Upright between the lower and upper side members of a van's cargo box. Five per van, 5,000 a year.

- The lower member's top is 650 mm above the road, and the upper member's underside 1,530 mm. Both are welded aluminium tubes, 30 mm thick, lying 502 to 532 mm from the van's middle.
- Outer skins are glued to the post's outer face, 532 mm from the middle. At two of the five, two skins meet on the post's centre line with a 4 mm gap, and each needs at least 25 mm of glued width.
- Nothing may stand further into the cargo space than the members do.
- In a hard bend the parcels lean on the wall. The worst post takes 1.2 kN, spread over its height.
- Dry inside, some damp behind the skins.

Sawn box tube does this job: two square cuts at 880 mm and no holes. I use 6063-T6 because the post is welded to aluminium members above and below.

The 30 mm depth matches those members, so the outer face lines up for the glue and the inner face stays out of the cargo space. The 60 mm width comes from the seam: with a 4 mm gap on the centre line and 3.5 mm corners on the tube, each skin gets 30 − 2 − 3.5 = 24.5 mm of flat to stick to. The last 0.5 mm of the 25 lies on the start of the corner, which falls away by only 3.5 − √(3.5² − 0.5²) = 0.04 mm there, so the glue fills it. That leaves little to spare: the glue must run right out to the corner.

The parcels bend the post about its shallow direction. 1.2 kN spread over 880 mm gives 1,200 × 880 / 8 = 132 N m. With a 2.5 mm wall the section has 4,090 mm³, so the stress is 32 MPa at mid-height, far from the softened metal at the end welds.

The model, in build123d:

```python
"""Wall post, built about its own middle, which stands 1,090 above the road and 517 from the van's middle; x runs along the van, z up."""

from functools import cache
from build123d import *

TOP_Z = 1590
SPAR_W, SPAR_T, SPAR_WALL = 60, 30, 2.5
FRAME_Z = 590
PILOT = 3.8
UP = Vector(0, 0, 1)
AFT = Vector(1, 0, 0)
LEFT = Vector(0, -1, 0)
RIGHT = Vector(0, 1, 0)
ON_BASE = (Align.CENTER, Align.CENTER, Align.MIN)
CUT = Mode.SUBTRACT


def at(origin, z=UP, x=None):
    """A place, given by its origin and the ways of its z and x axes."""
    z = Vector(z).normalized()
    x = Vector(x) if x is not None else (RIGHT if abs(z.X) > 0.9 else AFT)
    return Location(Plane(Vector(origin), x - z * x.dot(z), z))


def drill(d, mouths, way, depth):
    if mouths:
        with Locations(*[at(mouth, way) for mouth in mouths]):
            Cylinder(d / 2, depth, align=ON_BASE, mode=CUT)


def box_section(width, height, wall, plane=Plane.YZ):
    with BuildSketch(plane) as sketch:
        RectangleRounded(width, height, wall + 1)
        RectangleRounded(width - 2 * wall, height - 2 * wall, 1, mode=CUT)
    return sketch.sketch


POST_Z = FRAME_Z + SPAR_W
POST_TOP_Z = TOP_Z - SPAR_W
POST_L = POST_TOP_Z - POST_Z


def body_post(mouths=(), way=LEFT):
    with BuildPart() as post:
        extrude(box_section(SPAR_W, SPAR_T, SPAR_WALL, Plane.XY), POST_L / 2, both=True)
        drill(PILOT, mouths, way, SPAR_WALL)
    return post.part


@cache
def make_wall_post():
    return body_post()


result = make_wall_post()
```
